To lift a stylus off the record, a plunger beside the tonearm's pivot raises a bar under the arm tube. This is the bar. Datum: the swing axis and the deck; angles are clockwise from +x, seen from above.

- Arm tube: 9 mm across, radial, swinging from 61° to 105°. Its underside is 39.5 mm above the deck when raised.
- Plunger: at radius 26.3 mm, 99°. Its M4 × 0.7 stem is threaded from 22 to 34 mm up when raised, and is turned to set the height by 1 mm either way.
- Fixed guide pin: 2 mm across, same radius, 87.4°, top 32 mm up. It must keep the bar from turning while the plunger moves 1.6 mm.
- The gimbal frame turns within radius 20.4 mm. A 0.8 mm wire swings in the plane x = 22.6 mm.
- Load: under 0.5 N.
- 3,000 a year.

The tube swings about a fixed axis, so a bar curved round that axis meets it at the same radius everywhere and lifts it equally across the record. The load is tiny, and ABS, injection moulded, is enough.

The top is 7.8 mm wide and 2.5 mm thick, curved at 26.3 mm radius. Its arc spans 49°, from 50° to 99°, and the rounded ends carry on to about 107°, past the tube's last position. The other end stops at x = 20.8 mm, 1.4 mm short of the swinging wire. The inner edge is 2 mm clear of the frame.

A boss reaches down to 14.5 mm below the top and holds both holes. One is tapped M4 for 10.3 mm, which leaves the stem room to be screwed further in. The other is 2.7 mm wide, so the bar slides freely on its 2 mm pin. Both are blind, so the top stays unbroken.

The part in FreeCAD (millimetres):

```python
"""Lift bar. Its top is z = 0; it is screwed on the plunger, and the guide pin keeps it from turning."""

import FreeCAD as App
import Part
from FreeCAD import Vector
from math import cos, radians, sin, tan


def polar(r, angle):
    return Vector(r * cos(radians(angle)), r * sin(radians(angle)), 0)


BAR_R, BAR_W, BAR_T, BAR_WAY, BAR_DEEP = 26.3, 7.8, 2.5, -99, 14.5
BAR_ARC = 49  # its tip keeps out of the swinging wire's way, with the play of both
LIFT_AT, GUIDE_AT = polar(BAR_R, BAR_WAY), polar(BAR_R, BAR_WAY + 11.6)
PLUNGER_STEM = 4
PLUNGER_PITCH = 0.7
BAR_TAP = 10.3
BAR_DRILL = 11.5
GUIDE_D = 2

# The flat bar, an arc slot
inner, outer = BAR_R - BAR_W / 2, BAR_R + BAR_W / 2
middle, tip = BAR_WAY + BAR_ARC / 2, BAR_WAY + BAR_ARC
tip_end = polar(BAR_R, tip) + polar(BAR_W / 2, tip + 90)
lift_end = LIFT_AT + polar(BAR_W / 2, BAR_WAY - 90)
arcs = [
    Part.Arc(polar(outer, BAR_WAY), polar(outer, middle), polar(outer, tip)),
    Part.Arc(polar(outer, tip), tip_end, polar(inner, tip)),
    Part.Arc(polar(inner, tip), polar(inner, middle), polar(inner, BAR_WAY)),
    Part.Arc(polar(inner, BAR_WAY), lift_end, polar(outer, BAR_WAY)),
]
bar = Part.Face(Part.Wire([arc.toShape() for arc in arcs])).extrude(Vector(0, 0, -BAR_T))

# The drafted boss below it, around the plunger and the guide pin:
# two half cones and the block between them, drawn along y from the plunger
boss_w = BAR_W - 0.5
boss_h = BAR_DEEP - BAR_T
top_r = boss_w / 2
low_r = top_r - boss_h * tan(radians(1))
way = GUIDE_AT - LIFT_AT
half_cone = Part.makeCone(low_r, top_r, boss_h, Vector(0, 0, 0), Vector(0, 0, 1), 180)
profile = Part.makePolygon([
    Vector(-low_r, 0, 0),
    Vector(low_r, 0, 0),
    Vector(top_r, 0, boss_h),
    Vector(-top_r, 0, boss_h),
    Vector(-low_r, 0, 0),
])
block = Part.Face(profile).extrude(Vector(0, way.Length, 0))
boss = block.multiFuse([
    half_cone.rotated(Vector(0, 0, 0), Vector(0, 0, 1), 180),
    half_cone.translated(Vector(0, way.Length, 0)),
]).removeSplitter()
boss.Placement = App.Placement(
    LIFT_AT + Vector(0, 0, -BAR_DEEP), App.Rotation(Vector(0, 1, 0), way)
)

# The tapped hole for the plunger
lift_bottom = LIFT_AT + Vector(0, 0, -BAR_DEEP)
lift_drill = Part.makeCylinder((PLUNGER_STEM - PLUNGER_PITCH) / 2, BAR_DRILL, lift_bottom)
lift_tap = Part.makeCylinder(PLUNGER_STEM / 2, BAR_TAP, lift_bottom)

# The drafted hole for the guide pin
guide_r = (GUIDE_D + 0.7) / 2
guide_hole = Part.makeCone(
    guide_r,
    guide_r - BAR_DRILL * tan(radians(0.6)),
    BAR_DRILL,
    GUIDE_AT + Vector(0, 0, -BAR_DEEP),
)

result = bar.fuse(boss).cut(lift_drill).cut(lift_tap).cut(guide_hole).removeSplitter()
Part.show(result)
```
